A microscope stage needs a moving table whose flat top, the datum, carries a 76 x 26 mm slide. It runs 32 mm forward and 22 mm back on two V ways carried under it (104 x 9.9 x 5 mm, from 53.1 mm either side of the optical axis, tops 11 mm down), over a fixed plate 109.4 mm wide and 10.5 mm down, and round a condenser that is 28 mm wide up to 6.9 mm down, 16 mm at its tip, and shifts 0.85 mm for centring. Along its rear a carriage 156 mm long, with a slide holder whose sprung finger passes 0.13 mm above the table, travels 71 mm right and 5 mm left on a 60 degree dovetail (neck 6 mm, centred 62.5 mm behind the axis, 4 to 7.5 mm down) with a 1.2 mm gib, driven from a block screwed on below over a 1 mm brake plate, 45 mm behind and 70 mm right, whose 10.4 mm pinion meets a rack under the carriage (49.4 to 55.4 mm behind the axis, 4 to 7.5 mm down); M3 stop screws end both travels, one up from the fixed plate, 47 mm left of the axis, and one down from the carriage, 62.5 mm behind and 40 mm left; both travels read to 0.1 mm; ethanol wipes; 2,000 a year.

Two guides at right angles and a flat slide bed belong in one piece, so I mill the table from 20 mm 6061 plate on both sides, down to 16 mm, and anodise it.

The light slot is 81 x 30 mm and long only fore and aft, because the carriage moves the slide across. From 2 mm down it reaches 49 mm behind the axis, where the condenser needs 32 + 14 + 0.85 = 46.9 mm.

The middle of the underside is cut to 10.3 mm below the top, 0.2 mm above the fixed plate. The left way's seat is 0.3 mm wider than the way, and two M3 set screws push that way in until the play is gone.

The dovetail groove is 1.3 mm wider than the carriage's neck, for the gib. Three M2 screws press the gib between 67 mm right and 1 mm left of the axis, a stretch the carriage always covers.

Two pockets lighten it to a 3 mm skin. Millimetre ticks are engraved for both verniers.

The model, in build123d:

```python
"""Upper plate."""

from collections import namedtuple
from math import cos, radians, sin, tan
from build123d import *

STAGE_HALF = 78
DRIVE_X, DRIVE_Y = 45, -70
FORE_TRAVEL = (-32, 22)
CROSS_TRAVEL = (-71, 5)
COARSE_PITCH = {2: 0.4, 2.5: 0.45, 3: 0.5, 4: 0.7, 5: 0.8, 6: 1}
FLANK, TICK_L, TICK_DEPTH = tan(radians(30)), 3, 0.15  # a dovetail's slope, and engraved ticks
UP = (0, 0, 1)
FORE = (-1, 0, 0)
RIGHT = (0, -1, 0)
CUT = Mode.SUBTRACT
SIDES = (-1, 1)
Bore = namedtuple("Bore", "at way d depth kind pitch")


def polar(r, angle, *z):
    return (r * cos(radians(angle)), r * sin(radians(angle)), *z)


def mirrored(half):
    """An outline from its half on one side of the first axis."""
    return half + [(p[0], -p[1], *p[2:]) for p in half[::-1] if p[1]]


def oblong(u0, u1, v0, v1, r=0):
    return [(u0, v0, r), (u1, v0, r), (u1, v1, r), (u0, v1, r)]


def outline(points):
    """A sketch from corners (u, v) or (u, v, radius); a list among them is a spline on from the corner before."""
    with BuildSketch() as sketch:
        with BuildLine():
            last = points[0]
            for p in [*points[1:], points[0]]:
                run = p if isinstance(p, list) else [p]
                if run[-1][:2] != last[:2]:
                    (Spline if run is p else Line)(*[q[:2] for q in (last, *run)])
                last = run[-1]
        make_face()
        for u, v, *r in [p[-1] if isinstance(p, list) else p for p in points]:
            if any(r):
                fillet(sketch.vertices().sort_by_distance((u, v, 0))[0], r[0])
    return sketch.face()


def slab(points, start, end, plane=Plane.XY, mode=Mode.ADD, taper=0):
    face = outline(points)
    if taper:
        small = Face(face.outer_wire().offset_2d(-abs(end - start) * tan(radians(taper))))
        loft([plane.offset(start) * face, plane.offset(end) * small], ruled=True, mode=mode)
    else:
        extrude(plane.offset(start) * face, end - start, plane.z_dir, mode=mode)


def bores(places, way, d, depth, kind="drill", pitch=0):
    """Holes of one size; kind is drill, flat, ream, tap, sink (90 degrees), mill or back (faced from behind)."""
    return [Bore(Vector(p), Vector(way).normalized(), d, depth, kind, pitch or COARSE_PITCH.get(d)) for p in places]


def level(points, z):
    return [(x, y, z) for x, y in points]


def drill(holes):
    tools = []
    for h in holes:
        plane = Plane(h.at, z_dir=h.way)
        tools.append(Solid.make_cone(h.d / 2, 0, h.d / 2, plane) if h.kind == "sink" else Solid.make_cylinder(h.d / 2, h.depth, plane))
        if h.kind == "tap":
            tools[-1] += Solid.make_cylinder(round(h.d - h.pitch, 2) / 2, h.depth + 2.5 * h.pitch, plane)
    for tool in tools:
        add(tool, mode=CUT)


def engrave(plane, places, length):
    """V ticks that start from places in a plane."""
    extrude([plane * Pos(at) * outline([polar(TICK_DEPTH, 90 * k) for k in range(4)]) for at in places], length, plane.z_dir, mode=CUT)


WAY_Z = -10.5
STAGE_PLAN = mirrored([(-62, 0, 900), (-58, STAGE_HALF, 7), (71, STAGE_HALF)])
LOWER_HALF = 54.7
VEE_Z = -13.5
ROOF_Z = WAY_Z + 0.2
STEP_X, STEP_Z, UPPER_Z = 45, -4, -16
WAY_L, WAY_BACK, WAY_TOP, WAY_SCREWS, WAY_SETS = 104, 63, -11, [(x, 59) for x in (-41, 0, 41)], (-30, 30)  # two set screws push the left way in
CROSS_X = 62.5
NECK = 6
GIB_Y = -33
GIB_Z = -5.9
GIB_SCREWS = (-34, 0, 34)
CROSS_GROOVE = (CROSS_X + 0.65, NECK + 1.3, STEP_Z, -7.8)
CROSS_CHANNEL = (48.7, 55.7, -7.8, 0)
LIGHT_SLOT, SLOT_CHAMFER = oblong(-39, 42, -15, 15, 14.9), 0.6  # the chamfer lets the finger's tip ride out of the slot
NOSE_ROOM, NOSE_ROOM_Z = oblong(-39, 49, -15, 15, 14.9), -2  # for the condenser
STAGE_POCKETS, SKIN_Z = [oblong(-44, 41, s * 19, s * 42, 10.5) for s in SIDES], -3  # lighten the stage
VERNIER_X, CROSS_VERNIER_Y, CROSS_TICK_L = -19, 17, 2  # the cross scale is read in the holder's cut-out
STAGE_TICKS, CROSS_TICKS = range(VERNIER_X - 27, VERNIER_X + 38), range(CROSS_VERNIER_Y - 76, CROSS_VERNIER_Y + 11)
FORE_STOP, CROSS_STOP, FORE_SLOT_Z, CROSS_SLOT_Z = (0, 47), (CROSS_X, 40), -8, -9.3  # stop screws, whose tips run in grooves
FORE_SLOT = oblong(-FORE_TRAVEL[1] - 1.5, -FORE_TRAVEL[0] + 1.5, FORE_STOP[1] - 2, FORE_STOP[1] + 2, 1.6)
CROSS_SLOT = oblong(CROSS_STOP[0] - 2, CROSS_STOP[0] + 2, CROSS_STOP[1] + CROSS_TRAVEL[0] - 1.5, CROSS_STOP[1] + CROSS_TRAVEL[1] + 1.5, 1.6)
BLOCK_EARS = [(-14, 0), (14, 0)]
BLOCK_SCREWS = [(DRIVE_X + x, DRIVE_Y) for x, y in BLOCK_EARS]
BRAKE_Z = UPPER_Z - 0.1
BRAKE_T = 1
UPPER_HOLES = [*bores([(DRIVE_X, DRIVE_Y, UPPER_Z)], UP, 11, 12.5, "flat"), *bores(level(BLOCK_SCREWS, BRAKE_Z + BRAKE_T), UP, 3, 4.9, "tap"),
               *bores([(x, s * y, WAY_TOP) for x, y in WAY_SCREWS for s in SIDES], UP, 3, 5.5, "tap"), *bores([(x, STAGE_HALF, VEE_Z) for x in WAY_SETS], RIGHT, 3, 15, "tap"),
               *bores([(STAGE_PLAN[2][0], GIB_Y + y, GIB_Z) for y in GIB_SCREWS], FORE, 2, 3.8, "tap")]


def dovetail(middle, neck, face, floor):
    """The section of a 60 degree dovetail that widens from its neck at face to floor."""
    wide = neck / 2 + abs(floor - face) * FLANK
    return [(middle - neck / 2, face), (middle + neck / 2, face), (middle + wide, floor), (middle - wide, floor)]


with BuildPart() as stage:
    slab(STAGE_PLAN, UPPER_Z, 0)
    slab(LIGHT_SLOT, UPPER_Z, 0, mode=CUT)
    chamfer(stage.faces().sort_by(Axis.Z)[-1].inner_wires()[0].edges(), SLOT_CHAMFER)
    slab(NOSE_ROOM, UPPER_Z, NOSE_ROOM_Z, mode=CUT)
    for pocket in STAGE_POCKETS:
        slab(pocket, UPPER_Z, SKIN_Z, mode=CUT)
    slab(oblong(STEP_X, 80, STEP_Z, 1), -80, 80, Plane.XZ, CUT)
    slab(oblong(*CROSS_CHANNEL), -80, 80, Plane.XZ, CUT)
    slab(dovetail(*CROSS_GROOVE), -80, 80, Plane.XZ, CUT)
    slab(oblong(-70, 80, -LOWER_HALF - 0.3, LOWER_HALF + 0.3), UPPER_Z, ROOF_Z, mode=CUT)
    slab(oblong(-WAY_L / 2 - 3.5, WAY_L / 2 + 3.5, -WAY_BACK, WAY_BACK + 0.3, 3.1), UPPER_Z, WAY_TOP, mode=CUT)
    slab(oblong(DRIVE_X - 18.3, DRIVE_X + 18.3, DRIVE_Y - 4.5, DRIVE_Y + 4.5, 3.1), UPPER_Z, BRAKE_Z + BRAKE_T, mode=CUT)
    slab(FORE_SLOT, ROOF_Z, FORE_SLOT_Z, mode=CUT)
    slab(CROSS_SLOT, CROSS_SLOT_Z, STEP_Z, mode=CUT)
    engrave(Plane.XZ.offset(-STAGE_HALF), [(x, 0) for x in STAGE_TICKS], TICK_L)
    engrave(Plane.YZ.offset(STEP_X), [(y, 0) for y in CROSS_TICKS], -CROSS_TICK_L)
    drill(UPPER_HOLES)

result = stage.part
```
